One shaft holds the front and rear bodies of a cross-country carrier together and lets them roll 12 degrees each way.

Along the shaft from the front:
- A steel post 40 mm thick with a 50 mm H7 bore. The shaft goes in from the front and must stay fixed there.
- A 5 mm thrust washer, a 240 mm housing and a second 5 mm washer. Bronze bushes 40 mm long sit at both ends of the housing, with 50 mm bores.
- 0.6 mm of end play, then a 10 mm thrust plate with a 24.5 mm hole, and an M24 lock nut 28.7 mm high.
- Bending at the post's rear face: 2.19 kN m at worst.
- Pull when towed: 3.3 kN.
- Greased, but in mud. 20 a year.

The worst place is where the shaft leaves the post. At 49.92 mm diameter, 2.19 kN m makes 179 MPa, and the edge of a tight seat raises that locally. So it is 42CrMo4, not mild steel.

It is turned from bar in steps. A 60 mm head, 6 mm thick, stops against the post and gives a weld something to hold. 42CrMo4 cracks beside a weld made cold, so head and post are heated to 250 to 300 °C first, welded with low-hydrogen filler and left to cool slowly under a blanket. The seat behind it is 50.05 mm, tight enough to take the bending itself, and its last 2 mm taper down to lead it in. The journal leaves 0.08 mm in the bushes for grease.

The journal ends in a shoulder 290.6 mm behind the head: 40 + 5 + 240 + 5 + 0.6. The nut clamps the thrust plate to that shoulder, so tightening it can't use up the end play. The 46 mm stud holds plate and nut with thread to spare.

CAD program (CadQuery, mm):

```python
"""Roll shaft. Its tight seat in the post carries the bending between the bodies; a 5 mm fillet weld round its head keeps it there."""

import cadquery as cq

POST_X, POST = 592, (40, 80)
ROLL_D, ROLL_PLAY, ROLL_HEAD_D, ROLL_HEAD_T, ROLL_STUD_D, ROLL_STUD_LENGTH, END_PLAY = 50, 0.08, 60, 6, 24, 46, 0.6
POST_PRESS, POST_LEAD = 0.05, 2  # the roll shaft's seat in the post, and the taper that leads it in
THRUST_T = 5
ROLL_TUBE_LENGTH = 240

POST_BACK = POST_X + POST[0]
ROLL_TUBE_X = POST_BACK + THRUST_T
ROLL_SHOULDER = ROLL_TUBE_X + ROLL_TUBE_LENGTH + THRUST_T + END_PLAY

ROLL_LENGTH = ROLL_SHOULDER - POST_X
ROLL_END = ROLL_LENGTH + ROLL_STUD_LENGTH
POST_SEAT_R, ROLL_JOURNAL_R = (ROLL_D + POST_PRESS) / 2, (ROLL_D - ROLL_PLAY) / 2
ROLL_SHAFT = [
    (0, -ROLL_HEAD_T),
    (ROLL_HEAD_D / 2 - 1, -ROLL_HEAD_T),
    (ROLL_HEAD_D / 2, -ROLL_HEAD_T + 1),
    (ROLL_HEAD_D / 2, 0),
    (POST_SEAT_R, 0),
    (POST_SEAT_R, POST[0] - POST_LEAD),
    (ROLL_JOURNAL_R, POST[0]),
    (ROLL_JOURNAL_R, ROLL_LENGTH - 1),
    (ROLL_JOURNAL_R - 1, ROLL_LENGTH),
    (ROLL_STUD_D / 2, ROLL_LENGTH),
    (ROLL_STUD_D / 2, ROLL_END - 2),
    (ROLL_STUD_D / 2 - 2, ROLL_END),
    (0, ROLL_END),
]

result = cq.Workplane("XZ").polyline(ROLL_SHAFT).close().revolve(360, (0, 0, 0), (0, 1, 0))
```
